Near its top, the inner plastic shell of a robot's arm has to be tied to the 5 mm steel plate inside the arm. The plate's face is the datum; it has two 4.5 mm holes, 26 mm apart on a level line. The ABS shell's inner surface curves away from the plate: the distance is 54 mm at the holes' height, 51 mm at 8 mm below it and 58 mm at 8 mm above. The shell has a 9 mm access hole opposite each of the plate's holes. Behind the plate, a similar part on the outer shell has M4 threads on the same lines, 8 mm deep from the plate. Staff grab the arm here to push the robot, with up to 60 N in any direction. The robot is used indoors. 400 are needed a year.

The lug bridges some 54 mm to a curved, leaning surface, and 400 a year don't justify a mould. Printed in ABS it bonds well to a shell of the same plastic, and the curve costs nothing.

It is a block 42 mm wide and 16 mm high, whose far face follows the shell less a 0.1 mm glue line. That gives about 600 mm² of bond round the screw bores, so 60 N loads it with about 0.1 MPa.

The screws come through the shell's access holes, down 9 mm bores, and seat 12 mm from the plate. Short 4.5 mm holes lead on through the plate to the threads behind. A seat so near the plate allows 25 mm screws and keeps the clamped plastic short.

It is printed standing on the face that meets the plate, which comes out flat. Layers then lie across the lug, but 60 N at the shell bends it with only about 1.5 MPa at the screw seats.

CAD program (CadQuery, mm):

```python
"""Inner shoulder lug. x = 0 is the middle of the plate, whose face lies at x = -2.5; the lug reaches from there towards -x. z is up, from the screws' height."""

import cadquery as cq

CLEAR = {3: 3.4, 4: 4.5, 5: 5.5, 6: 6.6, 8: 9}  # ISO 273 medium clearance holes
WALL = 3  # after forming
BOND = 0.1  # glue line
ARM_HALF = 30
ARM_KNEE = 860  # above it both crowns lean in towards the chest
ARM_LEAN = {"outer": 900, "inner": 345}  # radii of that lean
SHOULDER_Z, SHOULDER_PITCH = 1001, 26  # height and pitch of the two screws that clamp both shells to the top of the plate
SHOULDER_LUG, SHOULDER_SEAT, SHOULDER_PORT = (42, 16), 12, 9  # their lugs: width and height; seat of the heads, and the way in
CORE_T = 5

(width, height), inset = SHOULDER_LUG, WALL + BOND
lean = ARM_LEAN["inner"] + inset
screws = [(-SHOULDER_PITCH / 2, 0), (SHOULDER_PITCH / 2, 0)]

crown = (
    cq.Workplane("XZ")
    .center(-(ARM_HALF - inset) - lean, ARM_KNEE - SHOULDER_Z)
    .circle(lean)
    .extrude(width, both=True)
)
clearance = (
    cq.Workplane("YZ", origin=(-CORE_T / 2, 0, 0))
    .pushPoints(screws)
    .circle(CLEAR[4] / 2)
    .extrude(-SHOULDER_SEAT)
)
ports = (
    cq.Workplane("YZ", origin=(-CORE_T / 2 - SHOULDER_SEAT, 0, 0))
    .pushPoints(screws)
    .circle(SHOULDER_PORT / 2)
    .extrude(-2 * ARM_HALF)
)

result = (
    cq.Workplane("XZ")
    .center(-(CORE_T / 2 + 2 * ARM_HALF), 0)
    .rect(4 * ARM_HALF, height)
    .extrude(width / 2, both=True)
    .cut(crown)
    .cut(clearance)
    .cut(ports)
)
```
